Two battery packs ride on top of the drone's tank, and this part holds them there. Each pack is 75 mm wide, 180 mm long and 70 mm high, and weighs 2.1 kg. They lie side by side with 1.4 mm of foam between them and under them, and 1.5 mm at each end.

Take the middle of the seat as datum, with y along the packs. Four M5 threads stand at (±83, ±76), 2 mm above the floor of a hollow that is 198 mm wide. Two straps, 20 mm wide and 1.5 mm thick, go round both packs and under the part at y = ±45.

There is 10 mm of free height above the webbing carrying loops that stand over the packs, and the packs are lifted out toward the tail between flights. Full thrust presses them down with about 180 N when the tank is empty. The hollow gets wet. 500 a year.

The packs must not slide along the craft, yet have to come out in seconds. A flat sheet with a lip at each end does that, while the straps hold them down and sideways.

It is laser-cut from 1.5 mm aluminium 5052-H32, which bends without cracking and resists wet, and then anodised. It needs no tooling of its own at 500 a year.

The lips stand 183 mm apart inside: the pack's 180 mm and two foam strips. They are 11 mm high. The packs rest 2.9 mm above the underside, so a lip covers about 8 mm of each end, and lifting them past it fits within the 10 mm of free height.

The sheet is 186 mm wide, which covers the screws and fits the hollow. Four slots of 28 x 7 mm, along the packs' outer sides, let the straps pass beneath, where the 2 mm gap takes their 1.5 mm. Fourteen slanting slots remove weight and let water through.

CAD program (CadQuery, mm):

```python
"""Battery tray. A lip at each end stops the packs."""

import cadquery as cq

TRAY_W, TRAY_INSIDE, TRAY_T, TRAY_LIP, TRAY_SCREWS = 186, 183, 1.5, 11, [(x, y) for x in (-83, 83) for y in (-76, 76)]
PACK = (75, 180, 70)
PACK_GAP = 1.4
PACKS_HALF = PACK[0] + PACK_GAP / 2
BAND_W = 20
BAND_YS = (-45, 45)
CLEAR = {3: 3.4, 4: 4.5, 5: 5.5}
UP = (True, True, False)


inside = (
    cq.Workplane("XY", origin=(0, 0, TRAY_T))
    .box(TRAY_W, TRAY_INSIDE, TRAY_LIP - TRAY_T, centered=UP)
    .edges("|X and <Z")
    .fillet(TRAY_T)
)

tray = (
    cq.Workplane("XY")
    .box(TRAY_W, TRAY_INSIDE + 2 * TRAY_T, TRAY_LIP, centered=UP)
    .edges("|X and <Z")
    .fillet(2 * TRAY_T)
    .cut(inside)
    .pushPoints([(side * (PACKS_HALF + 2), y) for side in (-1, 1) for y in BAND_YS])
    .slot2D(BAND_W + 8, 7, 90)
    .cutBlind(TRAY_T)
    .pushPoints(TRAY_SCREWS)
    .circle(CLEAR[5] / 2)
    .cutBlind(TRAY_T)
)

for side in (-1, 1):
    tray = (
        tray.pushPoints([(side * 36, y) for y in range(-60, 61, 20)])
        .slot2D(58, 11, side * 25)
        .cutBlind(TRAY_T)
    )

result = tray
```
